A furnace of about 1,300 kg, loaded, stands on four legs of 80 mm square tube with 8 mm corner radii, and this member ties two legs together across each end, 30 a year. The legs' facing sides are 1,140 mm apart. Measured from the floor, its top face lies at 247 mm, where the front one also carries the edge of a pump tray of about 20 kg, and the casing rests on the legs at 635 mm. Reckon with a sideways push of a tenth of the weight, 1.3 kN, at that height, shared by both ends, in a dry workshop.

The push sets the section. Each end frame takes 650 N, or 325 N a leg, and with feet and leg tops free to turn, each end of the rail must hold 325 N × 0.635 m = 206 Nm. Square tube of 50 × 50 × 3 has a section modulus of about 7,800 mm³, so it sees 26 N/mm². That is easy work for S235, and the stiffness keeps the legs square.

The 50 mm width also suits the weld. The leg's flat is 80 − 16 = 64 mm wide, so 7 mm stays free on either side for a fillet. The tube is sawn square to 1,140 mm and needs no end preparation. Welding shuts both ends, so a 3 mm hole, 20 mm from one end and on the underside, lets the heated air out.

The part in CadQuery (millimetres):

```python
"""End rail. It runs along z from one end, and -Y is its underside."""

import cadquery as cq

VENT_D, VENT_Z = 3, 20  # lets the air out of a tube that is welded shut
WIDTH = 1300
LEG = 80
RAIL = 50
RAIL_WALL = 3


def box_tube(w, h, wall, length):
    """Cold-formed hollow section along z."""
    outer = cq.Workplane("XY").rect(w, h).extrude(length).edges("|Z").fillet(2 * wall)
    inner = (
        cq.Workplane("XY")
        .rect(w - 2 * wall, h - 2 * wall)
        .extrude(length)
        .edges("|Z")
        .fillet(wall)
    )
    return outer.cut(inner)


def make_end_rail():
    tube = box_tube(RAIL, RAIL, RAIL_WALL, WIDTH - 2 * LEG)
    vent = cq.Workplane("XZ", origin=(0, 0, VENT_Z)).circle(VENT_D / 2).extrude(RAIL)
    return tube.cut(vent)


result = make_end_rail()
```
